- Carries a toy dog's front leg and turns it through 43° when a link pulls.
- Datum: the pivot axis, with x measured outward from the dog's middle plane.
- Torso bearing: plain ABS bore of about 14.3 to 14.4 mm, from x = 22 to 27.5.
- Link: steel, 1.21 mm thick, from x = 16.8, with a 4.55 mm eye 15 mm from the axis. It is trapped on this part and must turn freely.
- Leg: a tapered socket from x = 27.8 to 35.1, round at 14 mm with flats 10 mm apart, square to the link's lever. One screw comes in along the axis.
- Stops: torso ribs reach in to a radius of 9.3 mm, with faces 26° beyond each end of the lever's swing.
- Load: 162 N from the link when a paw is forced, perhaps 255 N with friction.
- Same part left and right: 200,000 a year.

The hub rubs in ABS and under a steel eye, so I choose acetal, moulded in one piece with its lever.

The link's load sets the lever. It is 3.7 mm thick, filling the space right up to the link, and widens with the lug's 50° toward its tip, which stays within 18.5 mm of the axis. A lever 7 mm wide would be too weak. In the middle of its face next to the link, the link's offset gives about 18 MPa in shear, and its load adds 1.5 × 162 N / 26 mm² = 9 MPa. These 27 MPa of shear are worth 47 MPa in tension. At 255 N it is 74 MPa, past acetal's limit of about 60.

The ribs leave the lever's root only 7.6 mm of width, which alone would still see 68 MPa at 255 N. So I add a rim in the gap between the link and the ribs, which begin at x = 19.4. It adds 10 mm² to the root's 28 mm², and brings the middle of that section from 2.55 to 2.2 mm from the link's. The offset then gives 14 MPa in shear and the load 1.5 × 162 N / 38 mm² = 6 MPa, together worth 35 MPa in tension. Bending is milder: 162 N × 6.8 mm / 63 mm³ gives 18 MPa at the rim's edges. At 255 N the root sees about 55 MPa, which is still close enough to the limit to need a test.

- **Link post:** 4.4 mm across and 1.5 mm high. A washer-head screw traps the link with 0.3 mm of end play.
- **Lug:** one with the lever, whose sides stand 50° apart and meet the ribs 1° past the swing.
- **Rim:** 1 mm thick and 12 mm in radius. It clears the ribs by 0.3 mm, and the flange clears the bearing by 0.2 mm, so the rim never rubs on the ribs.
- **Key:** tapered with two flats, so the leg's screw draws it tight.
- **Cores:** one central and two side holes thin the journal, so that it sinks less as it cools.

CAD program (build123d, mm):

```python
"""Shoulder hub. Its lever is thickened right up to the link, for a pull on the sitting dog's paw.

The pivot axis is z here: z is the brief's x, outward from the dog's middle plane, and the lever points to +x.
"""

import math
from build123d import *

WALL = 2.0
DRAFT = 0.6
WASHER_HEAD = (6, 1.4)
PILOT = 1.7
POST_D = 4.4
LEAD_IN = 0.5  # chamfer round the keyed end, which leads it into the leg
BEARING_OD = 18
JOURNAL_D = 14
LEVER_ROOM = 24.6
LEG_PAD_X = 27.8
HUB_END_X = 35
HUB_FLATS = 10
SHAFT_L = 56
LEVER_X = (19.3, 21.8)
LINK_X = 16.8
LINK_T = 1.21
LINK_SEAT_X = LINK_X + LINK_T + 0.1
SHOULDER_LEVER = 15
STOP_ARC = 50
LEVER_END = 17.5  # the lug's sides run out to this radius, which widens the lever
RIM_T = 1  # the rim strengthens the lever's root, between the link and the torso's ribs
EYELET_D = 7
HUB_CORES = (2.2, 4.7)
SIDE = Plane.YZ


def sin(angle):
    return math.sin(math.radians(angle))


def cos(angle):
    return math.cos(math.radians(angle))


def tan(angle):
    return math.tan(math.radians(angle))


def toward(at, far, angle):
    return at[0] + far * cos(angle), at[1] + far * sin(angle)


def peg(plane, at, start, end, d, draft=DRAFT):
    """A round post or hole along the plane's normal, d across at start and widening toward end."""
    axis = Plane(plane.from_local_coords((*at, start)), plane.x_dir, plane.z_dir * math.copysign(1, end - start))
    if not draft:
        return Solid.make_cylinder(d / 2, abs(end - start), axis)
    return Solid.make_cone(d / 2, d / 2 + abs(end - start) * tan(draft), abs(end - start), axis)


def slab(plane, at, start, end, size, turn=0, draft=DRAFT):
    """A rib or slot along the plane's normal, of that size at start and widening toward end."""
    grow = 2 * abs(end - start) * tan(draft)
    frames = [plane.location * Pos(*at, z) * Rot(0, 0, turn) for z in (start, end)]
    return Solid.make_loft([Wire.make_rect(size[0] + g, size[1] + g, Plane(f)) for f, g in zip(frames, (0, grow))], ruled=True)


def arc_block(plane, at, start, end, radii, middle, arc):
    """A piece of a ring about a point, along the plane's normal."""
    corner = lambda r, side: plane.from_local_coords((*toward(at, r, middle + side * arc / 2), start))
    edges = [*[Edge.make_three_point_arc(*[corner(r, s) for s in (-1, 0, 1)]) for r in radii], *[Edge.make_line(*[corner(r, s) for r in radii]) for s in (-1, 1)]]
    return Solid.extrude(Face(Wire(edges)), plane.z_dir * (end - start))


def hub_key(turn, end=HUB_END_X, play=0.0):
    """The hub's end, and its socket in the leg: round with two flats, and tapered, so that the hub's screw draws it tight."""
    ends, less = (end, LEG_PAD_X - 0.1), play - 0.15 - 2 * (end - HUB_END_X) * tan(DRAFT)
    return peg(SIDE, (0, 0), *ends, JOURNAL_D + less).intersect(slab(SIDE, (0, 0), *ends, (HUB_FLATS + less, 20), turn)).solid()


def hub(lever, back=LEVER_X[0]):
    """Along z, with its lever toward +x: link pin, flange with the lug that meets the torso's hard stops, journal, and the keyed end that a leg is screwed to."""
    with BuildPart() as part:
        with BuildSketch(Plane.XY.offset(back)):
            Circle(BEARING_OD / 2)
            SlotCenterPoint((lever / 2, 0), (lever, 0), EYELET_D)
        extrude(amount=LEVER_X[1] - back)
        add(arc_block(Plane.XY, (0, 0), back, LEVER_X[1], (BEARING_OD / 2 - 1, LEVER_END), 0, STOP_ARC))
        add(peg(Plane.XY, (0, 0), back, back + RIM_T, LEVER_ROOM - 0.6, 0))
        add([peg(Plane.XY, (0, 0), LEG_PAD_X - 0.05, LEVER_X[1], JOURNAL_D - 0.1), hub_key(0).moved(SIDE.location.inverse())])
        chamfer(part.faces().sort_by(Axis.Z)[-1].edges(), LEAD_IN)
        add([peg(Plane.XY, (lever, 0), LINK_X - 0.2, LEVER_X[0], POST_D, 0), peg(Plane.XY, (lever, 0), LINK_SEAT_X, LEVER_X[0], WASHER_HEAD[0], 0)])
        add([peg(Plane.XY, (lever, 0), 15, LEVER_X[1] + 0.4 if lever < BEARING_OD / 2 else 25, PILOT, 0), peg(Plane.XY, (0, 0), HUB_END_X + 1, SHAFT_L / 2 - 1, PILOT, 0)], mode=Mode.SUBTRACT)
    return part.part


with BuildPart() as part:
    add(hub(SHOULDER_LEVER, LINK_SEAT_X))
    add([peg(Plane.XY, (0, 0), SHAFT_L / 2, 15, 5), *[peg(Plane.XY, (0, s * HUB_CORES[1]), HUB_END_X - WALL, 15, HUB_CORES[0]) for s in (1, -1)]], mode=Mode.SUBTRACT)  # cored

result = part.part
```
